I need the body of a box that feeds air to one fine filter, 610 x 610 x 69 mm, in the cabinet of an air shower. It stands on the cabinet's outer wall.

Measure from that wall's inner face and from the filter's middle. The filter's seat lies at 138.5 and faces the passage. Its gasket is a square ring, 574 inside and 604 outside. Four M8 clamping studs stand at ±325 sideways and ±295 up; angles with 20 feet go round the filter and keep the seat flat. Decks close the box at ±530 above and below. Partitions at ±425 limit its width.

The blower's duct comes up through the lower deck, 48.5 to 118.5 from the outer wall and 79 to 195 to one side, with 0.13 m³/s. A spent filter holds back 250 Pa, and no air may pass it by. Nothing may rust or flake at 5 to 40 °C. Two per booth make 600 a year.

Any leak here bypasses the filter, so the aim is few seams, all within reach. I fold the seat and both cheeks as one hat section from 1.5 mm stainless 304, laser cut and bent to an inside radius of 3. Seams remain only along the outer wall and the two decks, and round the four studs. Those along wall and decks can be sealed from inside, through the filter's opening, before the filter goes in.

That opening is 570 square. The gasket's inner edge then lies 2 outside it, on flat sheet. Air passes it at 0.13 / 0.57² = 0.40 m/s.

The box is 700 wide, so the studs stand 25 from its corners, with room for their heads and the angles' feet, and the duct's mouth lies well inside. It is 1060 high, from deck to deck. Feet of 20 turn outward on the outer wall for welding.

The load is small: 250 Pa on 0.70 x 1.06 m is 186 N. Flatness matters more, and the angles round the filter see to that. Stud holes are 8.2. They lie outside the gasket, so the studs' heads are welded tight all round, behind the seat, before the box goes in; a gap there would let air pass the filter by.

CAD program (build123d, mm):

```python
"""Pressure box. A hat section on the cabinet's outer wall, whose inner face lies on x = 138.5. The hat's face, on x = 0, seats a 610 x 610 HEPA filter."""

from build123d import *

CAB_W = 325
T, BEND_R = 1.5, 3  # sheet and inside bend radius
SIDE = CAB_W / 2
DIVIDER_Z = 625
TOP_DECK_Z = 1685
CHAMBER_H = TOP_DECK_Z - DIVIDER_Z
TAB = 20
BOX_W, SEAT_X = 700, 22.5  # pressure box
HEPA = 610
HEPA_RIM = 20
STUD_Y = 325
STUD_Z = 295
FILTER_STUDS = [(i * STUD_Y, j * STUD_Z) for i in (-1, 1) for j in (-1, 1)]
X, Y, Z = Vector(1, 0, 0), Vector(0, 1, 0), Vector(0, 0, 1)
STANDING = (Align.CENTER, Align.CENTER, Align.MIN)
CUT = Mode.SUBTRACT


def facing(origin, z, x=None):
    """A place whose z axis points along z."""
    return Location(Plane(origin, x_dir=x or (Y if abs(z.X) > 0.5 else X), z_dir=z))


def boss(points, way, d, height, mode=Mode.ADD):
    with Locations(*[facing(p, way) for p in points]):
        Cylinder(d / 2, height, align=STANDING, mode=mode)


def drill(points, way, d, depth):
    boss(points, way, d, depth, CUT)


def plate(width, height, corner=0, window=None, holes=(), d=0):
    """A rectangular outline, with a window in its middle and holes of diameter d."""
    with BuildSketch() as outline:
        RectangleRounded(width, height, corner) if corner else Rectangle(width, height)
        if window:
            RectangleRounded(*window, mode=CUT)
        if holes:
            with Locations(*holes):
                Circle(d / 2, mode=CUT)
    return outline.sketch


def folded(*line, t=T, radii=None):
    """The section of a bent sheet. One face runs along the line, and the metal lies to its left."""
    face = [Vector(p) for p in line]
    lefts = [Z.cross(b - a).normalized() for a, b in zip(face, face[1:])]
    mitres = [lefts[0], *((m + n) / (1 + m.dot(n)) for m, n in zip(lefts, lefts[1:])), lefts[-1]]
    back = [p + m * t for p, m in zip(face, mitres)]
    with BuildSketch() as section:
        Polygon(*face, *back[::-1], align=None)
        for k, radius in enumerate(radii or [BEND_R] * (len(line) - 2), 1):
            inner, outer = (back[k], face[k]) if lefts[k - 1].cross(lefts[k]).Z > 0 else (face[k], back[k])
            for corner, r in ((inner, radius), (outer, radius + t)):
                fillet(section.vertices().sort_by_distance(corner)[0], r)
    return section.sketch


back, y = SIDE - 2 * T - SEAT_X, BOX_W / 2
with BuildPart() as part:
    extrude(folded((back, y + TAB), (back, y), (0, y), (0, -y), (back, -y), (back, -y - TAB)), CHAMBER_H / 2, both=True)
    extrude(Plane.YZ * plate(HEPA - 2 * HEPA_RIM, HEPA - 2 * HEPA_RIM, 6), T, mode=CUT)
    drill([(0, y, z) for y, z in FILTER_STUDS], X, 8.2, T)

result = part.part
```
